This is the seal between a 320 x 640 mm electrical box and its screwed-on cover, for IP65. Its groove is 5 mm wide, 7.5 mm deep at the inner wall and 5.5 mm at the outer. Measured from the box's centre, the groove's centreline is a 310 x 630 mm rectangle with 38 mm cut off each corner at 45°. Each long side steps in by 10 mm over the middle 66 mm, returning at 45°. Bends have a 6 mm radius.

A tongue on the cover, 1.2 mm wide, enters the groove. Its tip stops 4.7 mm above the groove's floor near the corner screws and between 3.9 and 4.8 mm above it at mid-side, depending on how the parts bow. The cover's rim stays 7 mm above the floor. Aim for 25 to 40% squeeze. It cannot be dispensed in place. -25 to 40 °C; 6,000 a year.

With only four screws round 1.8 metres of seal, the material must be soft: polyurethane foam of about 30 kPa, foamed as one endless loop in a grooved plate and bonded into the box.

A height of 6.5 mm suits all the gaps. The tongue leaves 4.7 mm at the screws, which is 28% squeeze. At mid-side, 4.8 mm gives 26% and 3.9 mm gives 40%. The crown also stays 0.5 mm below the cover's rim, so only the tongue loads it.

The loop follows the groove's cut corners and side steps. It is 4.7 mm wide, leaving 0.3 mm for glue. Its upper edges are rounded to 1.5 mm, which leaves a flat 1.7 mm wide under the 1.2 mm tongue and room beside it for the foam to spread.

The part in CadQuery (millimetres):

```python
"""Cover gasket."""

from math import sqrt
import cadquery as cq

MODULE = 320
HALF = MODULE / 2
SEAL_IN, SEAL_STEP, SEAL_CUT, SEAL_R = 5, 10, 48, 6
SEAL_W = 5
SEAL_H = 6.5
CROWN_R = 1.5
GLUE_ROOM = 0.3  # a gasket is so much narrower than its groove
QUARTERS = [(1, 1), (-1, 1), (-1, -1), (1, -1)]


def quartered(points):
    """An anticlockwise run of corners, mirrored into all four quarters of the box."""
    return [cq.Vector(sx * x, sy * y, 0)
            for sx, sy in QUARTERS
            for x, y in points[::sx * sy]]


def corner_cut(inset):
    """Where an outline parallel to the seal leaves the wall, counted from a module's edge."""
    return SEAL_CUT + (inset - SEAL_IN) * sqrt(2) - inset


def rim_outline(inset):
    x, cut = HALF - inset, corner_cut(inset)
    return quartered([(x - SEAL_STEP, cut - SEAL_STEP), (x, cut),
                      (x, MODULE - cut), (HALF - cut, MODULE - inset)])


def seal_outline(out):
    """All that lies inside the seal's line, grown outward."""
    wire = cq.Wire.makePolygon(rim_outline(SEAL_IN), close=True)
    wire = wire.fillet2D(SEAL_R, wire.Vertices())
    return cq.Workplane("XY").newObject([wire]).toPending().offset2D(out)


def seal_band(out, width, height):
    return seal_outline(out).extrude(height).cut(seal_outline(out - width).extrude(height))


# The gasket is moulded and bonded, as the shop can't pour foam into a groove
gasket = (
    seal_band((SEAL_W - GLUE_ROOM) / 2, SEAL_W - GLUE_ROOM, SEAL_H)
    .faces(">Z").edges().fillet(CROWN_R)
)

result = gasket
```
